In a servo's gear train this wheel takes the motor's torque from a 10-tooth pinion (module 0.3, 20°, shifted +0.4) whose axis is 9.45 mm away, for a ratio of 5.3, and passes 0.055 N m at stall to a smaller hardened pinion on its own axis. That pinion offers a press seat of 12 shortened teeth, 3.54 mm across and 1.05 mm long, starting 0.2 mm above the deck; the wheel must stay between the deck and parts 1.8 mm above it, and clear a 5 mm shaft whose axis is 11 mm away on the side opposite the motor. It turns at up to 3,450 rpm, greased and indoors, and 200,000 are needed a year.

A ratio of 5.3 from 10 teeth asks for 53, with a shift of −0.4 to suit the pinion. The tips then lie at 8.13 mm radius and pass the neighbouring shaft with 11 − 2.5 − 8.13 = 0.37 mm.

The tooth force is 0.055 / 0.00795 = 7 N. At the tip it bends a tooth over 0.64 mm, and the thinned tooth is 0.53 mm thick at its root. On a 1 mm face this makes 6 × 7 × 0.64 / 0.53² = 96 MPa at the root; half-hard brass bar yields at 170 MPa or more, so brass is enough, turned, reamed and hobbed without hardening.

Brass also suits the joint. The bore is 3.5 mm, 0.04 mm smaller than the seat, and the hardened teeth bite into it, so the torque does not rest on friction alone. Small chamfers at both ends guide the pinion in.

The teeth are thinned by 0.06 mm for backlash, so that errors in the moulded axle seats cannot jam this fast mesh.

The part in build123d (millimetres):

```python
"""First wheel. z = 0 is its underside, 0.25 mm above the deck."""

from math import acos, cos, pi, radians, sin, tan
from typing import NamedTuple
from build123d import *

class Gear(NamedTuple):
    """Spur teeth of 20 degrees."""

    module: float
    teeth: int
    shift: float
    thinning: float

    @property
    def pitch_r(self):
        return self.module * self.teeth / 2

    @property
    def tip_r(self):
        return self.pitch_r + self.module * (1 + self.shift)

    @property
    def root_r(self):
        return self.pitch_r - self.module * (1.25 - self.shift)


PRESSURE_ANGLE, SHIFT = 20, 0.4
WHEEL_1 = Gear(0.3, 53, -SHIFT, 0.06)
WHEEL_1_T = 1.0
SMALL_SEAT_D = 3.5
EDGE = 0.1


def gear_outline(gear):
    """Involute teeth, the first of them on +x."""
    angle = radians(PRESSURE_ANGLE)
    base_r = gear.pitch_r * cos(angle)
    thickness = gear.module * (pi / 2 + 2 * gear.shift * tan(angle)) - gear.thinning
    involute = lambda a: tan(a) - a
    half = lambda r: thickness / 2 / gear.pitch_r + involute(angle) - involute(acos(min(base_r / r, 1)))
    at = lambda r, a: (r * cos(a), r * sin(a))
    start_r = max(base_r, gear.root_r)
    flank = (start_r, (start_r + gear.tip_r) / 2, gear.tip_r)
    pitch = 2 * pi / gear.teeth
    edges = []
    for middle in (k * pitch for k in range(gear.teeth)):
        for side in (-1, 1):
            edges.append(Edge.make_three_point_arc(*(at(r, middle + side * half(r)) for r in flank)))
            if start_r > gear.root_r:
                edges.append(Edge.make_line(*(at(r, middle + side * half(r)) for r in (gear.root_r, start_r))))
        edges.append(Edge.make_three_point_arc(*(at(gear.tip_r, middle + side * half(gear.tip_r)) for side in (-1, 0, 1))))
        edges.append(Edge.make_three_point_arc(*(at(gear.root_r, middle + a) for a in (half(start_r), pitch / 2, pitch - half(start_r)))))
    return Face(Wire(edges))


def half_section(*points):
    """A section to revolve about z, from (radius, z) corners."""
    with BuildSketch(Plane.XZ) as section:
        with BuildLine():
            Polyline(*points, close=True)
        make_face()
    return section.sketch


def chamfered_bore(d, z0, z1, edge=EDGE):
    return half_section((0, z0), (d / 2 + edge, z0), (d / 2, z0 + edge), (d / 2, z1 - edge), (d / 2 + edge, z1), (0, z1))


gear = WHEEL_1
thickness = WHEEL_1_T
bore = SMALL_SEAT_D

with BuildPart() as wheel:
    extrude(gear_outline(gear), amount=thickness, dir=(0, 0, 1))
    revolve(chamfered_bore(bore, 0, thickness), Axis.Z, mode=Mode.SUBTRACT)

result = wheel.part
```
